To suit moulds of different thickness, a moulding machine's rear platen travels 300 mm along four tie bars. A nut on each bar's Tr70 x 4 thread moves it, and then holds it against 300 kN while the mould is clamped.

Measure from the platen's machined back face, where the nut bears round a 70.3 mm hole. One ring gear turns all four nuts. It has 186 teeth of module 3, lies between 6 and 36 mm from the face, and its centre is 339.4 mm from each bar. A fixed cap, 16 mm thick with a 90 mm bore, starts at 40.3 mm. It guides the nut and pulls the platen back. Three 22 mm posts stand round the nut, 77.8 mm from the bar's axis.

The nuts turn only with the clamp unloaded, at 45 rpm, and are greased. The bars are alloy steel. Make 6,000 a year.

Combining nut and gear in one piece leaves no key or joint that could let one corner of the platen lag. The blank is turned and the teeth are hobbed. Ductile iron runs well on a greased steel thread.

Forty teeth of module 3 give a 120 mm pitch circle, which meets the ring gear at the given centres. The tips are at 126 mm and clear the posts by 3.8 mm. Teeth are thinned by 0.2 mm for backlash, so that four meshes on one ring don't bind.

The nut is 75 mm long. Its thread has 18.75 turns of 427 mm², so the flanks see 300,000 / 8,010 = 37 MPa. 

The toothed part is 40 mm high, which leaves 0.3 mm of play under the cap, and an 89.8 mm hub turns in the cap's bore. The teeth stop 2 mm short of both faces, at 108 mm collars that let the hob run out.

The model, in CadQuery:

```python
"""Geared nut."""

import math
import cadquery as cq

TIE_BAR_D = 70
MODULE, NUT_TEETH, BACKLASH = 3, 40, 0.2
FACE, HUB, H = 40, 90, 75
EDGE = 1


def gear_teeth(teeth, span):
    """Involute teeth of 20 degrees, one of them centred on +x."""
    m, pressure = MODULE, math.radians(20)
    pitch = m * teeth / 2
    base, root, tip = pitch * math.cos(pressure), pitch - 1.25 * m, pitch + m
    radii = [base + (tip - base) * k / 4 for k in range(5)]

    def spot(r, tooth, side):
        roll = math.acos(min(base / r, 1))
        half = (math.pi * m / 2 - BACKLASH) / (2 * pitch) + math.tan(pressure) - pressure - math.tan(roll) + roll
        angle = 2 * math.pi * tooth / teeth + side * half
        return r * math.cos(angle), r * math.sin(angle)

    low, high = span
    profile = cq.Workplane("XY", origin=(0, 0, low)).moveTo(*spot(root, 0, -1))
    for k in range(teeth):
        if k:
            profile = profile.lineTo(*spot(root, k, -1))
        profile = (
            profile.lineTo(*spot(base, k, -1))
            .spline([spot(r, k, -1) for r in radii[1:]], includeCurrent=True)
            .lineTo(*spot(tip, k, 1))
            .spline([spot(r, k, 1) for r in radii[-2::-1]], includeCurrent=True)
            .lineTo(*spot(root, k, 1))
        )
    return profile.close().extrude(high - low)


collar = cq.Workplane("XY").circle((HUB + 18) / 2).extrude(FACE).edges("<Z").chamfer(EDGE)
hub = cq.Workplane("XY").circle((HUB - 0.2) / 2).extrude(H).edges(">Z").chamfer(EDGE)
thread = cq.Workplane("XY").circle(TIE_BAR_D / 2).extrude(H)  # Tr70x4

result = gear_teeth(NUT_TEETH, (2, FACE - 2)).union(collar).union(hub).cut(thread)
```
